The fixed core of a drone's outrunner motor carries the stator and both shaft bearings. Heights are from the deck it stands on; the motor's axis is the datum.

- Deck: 5 mm thick, with a 38 mm recess 2.3 mm deep, four M5 x 12 screws from below at (±26.5, ±30), and air slots 34 x 7 mm at y = ±27.
- Stator: bore 68 mm, from 17 to 42 mm up, bonded. Its windings hang 5 mm below it, beyond a radius of 39 mm.
- Bearings: 32 mm outside, 9 mm wide, from 3 to 12 and from 42 to 51 mm. The shaft pulls the lower one upward with 353 N.
- The rotor's cap passes at 52 mm; its ring leaves radius 53 mm free.
- Three 6.5 mm leads, 7 mm apart, leave side by side toward -x.
- Peak torque 22 N m, continuous cooling, outdoors. 800 a year.

Everything that matters is round and on one axis, so the base is turned from 6061 and then milled. The metal also leads the stator's heat down into the deck.

The bearing seats are 31.98 mm, a press fit, set with retaining compound: some 54 K warmer, the aluminium has outgrown the steel rings by those 0.02 mm. Between them the bore narrows to 28 mm. The lower bearing pulls up against that shoulder, so the lift never relies on the press. The two seats can't be reached from one end, so the second chucking grips the stator's seat.

The stator sits on a shoulder 73 mm across. Below it, a 90 mm flange 8 mm thick takes the four M5 threads, and a 2 mm spigot centres the base in the deck.

Six curved windows between radii 20.5 and 31.5 mm run right through and leave spokes about 4 mm wide. Four of them stand over the deck's air slots and let air up past the stator. The two on the x axis end on solid deck, so they pass no air, and without an outlet, rain that gets in would stand in them up to 42 mm deep. Each therefore drains through a groove 6 mm wide and 3 mm deep in the flange's underside, one out to the flange's edge and the other into the leads' notch. A groove only 1 mm deep could stay bridged by water and hold the rest back. A notch 22 mm wide in the flange passes the leads.

CAD program (build123d, mm):

```python
"""Motor base. The motor's axis is z, and z = 0 lies 26 mm below the top of the deck."""

import math
from build123d import *

PRESS = 0.02  # the bearing seats are so much under size
DECK_TOP = 26
MOTOR_SCREWS = [(sx * 26.5, sy * 30) for sx in (1, -1) for sy in (1, -1)]
SPIGOT_D, SPIGOT_H = 38, 2
CAP_TOP = 88
BASE_D, BASE_TOP = 90, 34
STATOR_BORE = 68
STATOR_Z = 43
BEARING_D = 32
BEARING_W = 9
BEARING_Z = (29, 68)
TOWER_D, TOWER_BORE, BASE_WINDOW, BASE_SPOKE, WIRE_NOTCH = 39, 28, (20.5, 31.5), 4, (37.5, 22)
DRAIN_W, DRAIN_DEPTH = 6, 3  # wide and deep enough that water doesn't bridge it
SIDE = Plane.XZ  # a sketch on it is (x, z), and its normal is -y


def lathe(corners, mode=Mode.ADD):
    """Revolves an outline of (radius, z) about z, in the part being built."""
    with BuildSketch(SIDE, mode=Mode.PRIVATE) as section:
        Polygon(*corners, align=None)
    revolve(section.sketch, Axis.Z, mode=mode)


def motor_base_outline():
    seat, low, high, top = (BEARING_D - PRESS) / 2, BEARING_Z[0] + BEARING_W, BEARING_Z[1], BEARING_Z[1] + BEARING_W
    foot, spigot, stator = DECK_TOP - SPIGOT_H, SPIGOT_D / 2 - 0.02, STATOR_BORE / 2 - 0.03
    return [(seat + 0.4, foot), (spigot - 0.4, foot), (spigot, foot + 0.4), (spigot, DECK_TOP), (BASE_D / 2 - 1, DECK_TOP), (BASE_D / 2, DECK_TOP + 1), (BASE_D / 2, BASE_TOP),
            (stator + 2.5, BASE_TOP), (stator + 2.5, STATOR_Z), (stator, STATOR_Z), (stator, high - 0.5), (stator - 0.5, high), (TOWER_D / 2, high), (TOWER_D / 2, top),
            (seat + 0.4, top), (seat, top - 0.4), (seat, high), (TOWER_BORE / 2, high), (TOWER_BORE / 2, low), (seat, low), (seat, foot + 0.4)]


def at(places, piece):
    return [place * piece for place in places]


inner, outer = BASE_WINDOW
notch_r, notch_w = WIRE_NOTCH
with BuildPart() as base:
    lathe(motor_base_outline())
    with BuildSketch():
        middle = (inner + outer) / 2
        sweep_angle = 60 - math.degrees((outer - inner + BASE_SPOKE) / middle)
        for k in range(6):
            SlotArc(Edge.make_circle(middle, Plane.XY, 60 * k - sweep_angle / 2, 60 * k + sweep_angle / 2), outer - inner)
        with Locations((-notch_r - 15, 0)):
            RectangleRounded(30, notch_w, 5.5)  # for the phase wires
        with Locations(MOTOR_SCREWS):
            Circle(2.5)
    extrude(amount=CAP_TOP, mode=Mode.SUBTRACT)
    with Locations([(s * (middle + BASE_D / 4), 0, DECK_TOP) for s in (1, -1)]):
        Box(BASE_D / 2, DRAIN_W, 2 * DRAIN_DEPTH, mode=Mode.SUBTRACT)  # drains the two windows that the deck closes

result = base.part
```
